- Encloses the temperature controller at the front right of a benchtop oven, facing up to a standing operator.
- Datum: the point where the box's left side leaves the oven's front face, at the underside of the oven's floor.
- The oven's body supplies the floor, which reaches 60.6 forward with its left edge at 45°, and the right wall, whose outer face is 195 to the right. Its front wall is open over this length.
- The body's front rim, 18 deep at height 93, stops at the datum. The lid must find the same ledge across the box.
- Controller: IEC 61554 cut-out, 92 x 45 nominal; bezel 100 x 52; 60 deep; held by its own clips. Its centre is 122 right and 30 forward.
- Loads: finger presses and the lid coming down.
- Indoor bench, 2,000 a year.

Floor and right wall exist already, so this part is only a top and two walls: one 1.21 mm DC01 blank, laser-cut, with two bends. It is then welded to the body and powder-coated with it.

The top lies at 93 and runs 18 mm back past the front face, which carries the lid's ledge on without a step. Forward it reaches 62, so 6 mm of metal shows ahead of the bezel. The bezel's rear edge stays 4 mm clear of the lid.

The left wall follows the floor's 45° edge. Both walls drop the full 93 mm and cover the floor's edges, which gives a simple outside seam to weld. They run on to meet at the front corner, where a weld closes the joint.

The cut-out is 92.4 x 45.3, inside the standard's tolerance, and its edges are what the controller's clips catch under.

CAD program (CadQuery, mm):

```python
"""Control box."""

from math import radians, sqrt, tan
import cadquery as cq

SHELL = 1.21
BEND_R, SEAM, STUB = 1.2, 0.2, 4  # inside radius; gap at a welded corner; leg of a root bend
WIDTH, DEPTH, HEIGHT = 670, 450, 93
RIGHT, REAR = WIDTH / 2, DEPTH / 2
RIM = 18
BOX_ROOT, BOX_OUT = 140, 62  # the control box leaves the front wall here, at 45 degrees
PANEL_X = 262
PANEL_Y = -255
PANEL_CUT = (92.4, 45.3)

r, length, mitre = BEND_R + SHELL, RIGHT - BOX_ROOT, tan(radians(45 / 2))


def fold(plane, start, end):
    """Folded sheet between two stations: a wall with a root bend along its top."""
    return (
        cq.Workplane(plane)
        .workplane(offset=start)
        .moveTo(STUB, HEIGHT)
        .lineTo(r, HEIGHT)
        .tangentArcPoint((0, HEIGHT - r), relative=False)
        .lineTo(0, 0)
        .lineTo(SHELL, 0)
        .lineTo(SHELL, HEIGHT - r)
        .tangentArcPoint((r, HEIGHT - SHELL), relative=False)
        .lineTo(STUB, HEIGHT - SHELL)
        .close()
        .extrude(end - start)
    )


slanted = cq.Plane(origin=(0, 0, 0), xDir=(1, 1, 0), normal=(1, -1, 0))
front = cq.Plane(origin=(0, -BOX_OUT, 0), xDir=(0, 1, 0), normal=(1, 0, 0))
wall = BOX_OUT * sqrt(2)

top = (
    cq.Workplane("XY", origin=(0, 0, HEIGHT))
    .polyline([
        (0, RIM), (0, r), (r / sqrt(2), r / sqrt(2)), (BOX_OUT + r * mitre, r - BOX_OUT),
        (length, r - BOX_OUT), (length, RIM),
    ])
    .close()
    .moveTo(PANEL_X - BOX_ROOT, PANEL_Y + REAR)
    .rect(*PANEL_CUT)
    .extrude(-SHELL)
)

# both walls run on to the welded corner
corner = (SHELL + SEAM) * mitre
slanted_end = (
    cq.Workplane(slanted)
    .workplane(offset=wall - corner)
    .rect(SHELL, HEIGHT - r, centered=False)
    .extrude(-STUB)
)
front_end = (
    cq.Workplane(front)
    .workplane(offset=BOX_OUT + corner)
    .rect(SHELL, HEIGHT - r, centered=False)
    .extrude(STUB)
)

result = (
    top
    .union(fold(slanted, 0, wall - r * mitre - 0.5))
    .union(fold(front, BOX_OUT + r * mitre + 0.5, length))
    .union(slanted_end)
    .union(front_end)
)
```
